Until a customer orders the keyboard option, its opening in our controller's rear panel has to be closed, so that no finger gets in and the fan does not draw air through it. The opening is a 16.3 mm round hole. Two 3.2 mm holes for M3 screws lie level with its centre, 11.5 mm to either side, and the later socket will use them too. The panel is 1.2 mm stainless sheet, wiped with alcohol. Inside it there is free space for 22 mm around the opening's centre. The closure carries nothing beyond a fingertip's push of 10 N, and it should go on whichever way round it is picked up. 200 a year.

A flat plate behind the panel closes the hole and leaves no plate edge outside to catch on. It is laser cut from 1.2 mm 304, the same stainless as the panel, so it stands the same wiping and can be nested in the same sheet.

The plate is 33 × 20.3 mm. That overlaps the opening by 2 mm above and below and leaves 5 mm beyond each screw centre. Its holes are 3.5 mm, slightly wider than the panel's, so small errors in spacing do not matter. The outline and holes are symmetrical both ways, so it cannot be fitted wrongly, and the corners are rounded to 2 mm. A fingertip's 10 N is shared by two M3 screws, far below what they hold.

The part in FreeCAD (millimetres):

```python
"""Keyboard blank."""

import FreeCAD as App
import Part
from FreeCAD import Vector

M3_CLEAR = 3.5
COVER_T = 1.2
KEYBOARD_D = 16.3
KEYBOARD_SCREWS = 23
screws = KEYBOARD_SCREWS
height = KEYBOARD_D

width = screws + 10
depth = height + 4

plate = Part.makeBox(width, depth, COVER_T, Vector(-width / 2, -depth / 2, -COVER_T))
corners = [e for e in plate.Edges if e.BoundBox.ZLength > COVER_T / 2]
plate = plate.makeFillet(2, corners)

holes = [
    Part.makeCylinder(M3_CLEAR / 2, COVER_T + 2, Vector(x, 0, -COVER_T - 1))
    for x in (-screws / 2, screws / 2)
]
plate = plate.cut(holes)

result = plate
Part.show(result)
```
